Two 6203 ball bearings of an engine's fan sit on a fixed 17 mm spindle with 18 mm between their facing sides, and this sleeve keeps their inner rings apart. The rings' side faces are flat from 18.2 to 24.4 mm in diameter, and a bolt at the spindle's end clamps rings and sleeve together with up to 15 kN. A second sleeve, also 18 mm long and with a bore of 35 mm, turns round this one between the outer rings at 1870 rpm; 400 are needed a year.

Without this sleeve the end bolt would push the two inner rings toward each other and load the balls sideways. The sleeve takes that force instead, so its length matters most. It is 18 mm, the same as the sleeve between the outer rings; a difference would leave the bearings either tight or loose.

The bore is 17.2 mm, which slides over the spindle with 0.1 mm all round. The outside is 22 mm. That stays on the inner ring's flat face and leaves 6.5 mm to the turning sleeve.

One end has chamfers of 0.3 mm, so there it touches the ring from 18.2 to 21.4 mm, an area of 99 mm². The pressure is 15 000 / 99 = 150 MPa, which C45 takes without yielding. I turn it, because the end faces must be flat and square to the bore.

The part in CadQuery (millimetres):

```python
"""Bearing spacer."""

import cadquery as cq

FAN_BEARING_X = (424, 454)
FAN_BEARING_BORE = 17
FAN_BEARING_W = 12
SPACER_L = FAN_BEARING_X[1] - FAN_BEARING_X[0] - FAN_BEARING_W

d = 22
bore = FAN_BEARING_BORE + 0.2

result = (
    cq.Workplane("XY")
    .circle(d / 2)
    .circle(bore / 2)
    .extrude(SPACER_L)
    .faces(">Z")
    .edges()
    .chamfer(0.3)
)
```
